- Drives the hollow input shaft of the reducer that rolls a robot's forearm. It also supports the end of a neighbouring gear, which turns at its own speed inside it.
- Datum: the rear face of the teeth, positive toward the reducer (mm).
- Pinion: 30 teeth, module 1.5, 20°, thinned by 0.09, from -1 to 13, axis 87 away.
- Input shaft: 45 outside, from 10 to a shoulder at 36, with a key 8 × 5 × 22 centred at 23.
- Neighbour's bearing: 40 × 52 × 7, from 1 to 8. Its inner ring is tight, so its outer ring must be free to slide.
- Peak torque 40 N m, reversing, at 1,210 rpm, in grease.
- Tooth grinding isn't available; hardening takes up to 0.1 of the mesh's backlash.
- 1,500 a year.

Two jobs share one bore line. The front part grips the shaft, and the rear part is opened to 52.01, 9 mm deep, so the bearing's outer ring slides in with 0.01 of play. The bearing sits under the teeth, where the wheel is stiffest, and takes no extra length.

With 30 teeth on the pinion and 87 mm between the axes, the wheel has 86 teeth, 12 mm wide. The peak tooth load is 40,000 / 64.5 = 620 N.

The hub is 66 across and runs to the shaft's shoulder at 36. It keeps 8 mm of wall over the keyway. The bore is ground 0.045 under size and the gear goes on hot, so reversing torque can't work it loose; the key backs up the grip.

It is made of 16MnCr5, turned, hobbed and case-hardened. The flanks stay as hobbed, with the teeth thinned by 0.09 for the distortion. With the pinion's 0.09 the mesh has 0.18 of backlash. Hardening takes up to 0.1 of it, and at least 0.08 is left for the scatter of the axes.

CAD program (FreeCAD, mm):

```python
"""R gear, along z toward the reducer. The rear face of its teeth, the brief's datum, lies at z = 140."""

import math
import FreeCAD as App
import Part
from FreeCAD import Vector

UP = Vector(0, 0, 1)
ORIGIN = Vector(0, 0, 0)
SHRINK = 0.045  # a gear goes on hot; its bore is so much under size
FLOAT = 0.01
REAR_CENTRES = 87
MODULE, PINION_TEETH, WIDTH, BACKLASH = 1.5, 30, 12, 0.09
TEETH = round(2 * REAR_CENTRES / MODULE) - PINION_TEETH
REAR_WHEEL_AT = 140
B_HUB_END, R_HUB = 148, (150, 176)  # the B gear's hub reaches into the R gear, and runs there in a bearing of its own
R_HUB_D = 66
R_INPUT_D = 45
KEY_WIDTH, KEY_HEIGHT, KEY_DEPTH, KEY_PLAY = 8, 5, 3.1, 0.01
B6808_OUTSIDE = 52
CHAMFER = 0.5


def polar(r, angle):
    return Vector(r * math.cos(math.radians(angle)), r * math.sin(math.radians(angle)), 0)


def half_section():
    """The blank's profile in XZ, with a chamfer on each edge."""
    c = CHAMFER
    start, shoulder, end = REAR_WHEEL_AT, REAR_WHEEL_AT + WIDTH, R_HUB[1]
    tip, hub = MODULE * (TEETH + 2) / 2, R_HUB_D / 2
    recess, recess_end = (B6808_OUTSIDE + FLOAT) / 2, B_HUB_END + 1
    bore = (R_INPUT_D - SHRINK) / 2
    corners = [
        (tip - c, start), (tip, start + c), (tip, shoulder - c), (tip - c, shoulder),
        (hub, shoulder), (hub, end - c), (hub - c, end),
        (bore + c, end), (bore, end - c), (bore, recess_end + c), (bore + c, recess_end),
        (recess, recess_end), (recess, start + c), (recess + c, start),
    ]
    points = [Vector(r, 0, z) for r, z in corners]
    return Part.Face(Part.makePolygon(points + points[:1]))


def flank(r):
    """Half the angle that an involute tooth of 20 degrees fills at a radius."""
    base = MODULE * TEETH / 2 * math.cos(math.radians(20))
    involute = lambda a: math.tan(a) - a
    return math.degrees((math.pi / 2 - BACKLASH / MODULE) / TEETH + involute(math.radians(20)) - involute(math.acos(min(base / r, 1))))


def tooth_gaps():
    """The ring of gaps round a spur gear; a tooth points along +x."""
    pitch_r, edges = MODULE * TEETH / 2, []
    root, tip = pitch_r - 1.25 * MODULE, pitch_r + MODULE + 0.2
    middle = (root + tip) / 2
    step = 360 / TEETH
    for i in range(TEETH):
        a = step * i
        side = lambda r, way, a=a: polar(r, a + way * flank(r))
        edges += [
            Part.Arc(side(root, -1), side(middle, -1), side(tip, -1)).toShape(),
            Part.LineSegment(side(tip, -1), side(tip, 1)).toShape(),
            Part.Arc(side(tip, 1), side(middle, 1), side(root, 1)).toShape(),
            Part.LineSegment(side(root, 1), side(root, -1, a + step)).toShape(),
        ]
    teeth = Part.Face(Part.Wire(edges)).extrude(UP * WIDTH)
    gaps = Part.makeCylinder(tip + 2, WIDTH).cut(teeth)
    gaps.translate(UP * REAR_WHEEL_AT)
    return gaps


def keyway(start, end):
    """A hub's keyway, toward +x."""
    key_top = R_INPUT_D / 2 - KEY_DEPTH + KEY_HEIGHT
    width = KEY_WIDTH + KEY_PLAY
    return Part.makeBox(key_top + 0.3, width, end - start, Vector(0, -width / 2, start))


blank = half_section().revolve(ORIGIN, UP, 360)
blank.rotate(ORIGIN, UP, 180 / TEETH)  # the seam falls in a tooth gap and in the keyway

result = blank.cut(tooth_gaps()).cut(keyway(REAR_WHEEL_AT, R_HUB[1]))
Part.show(result)
```
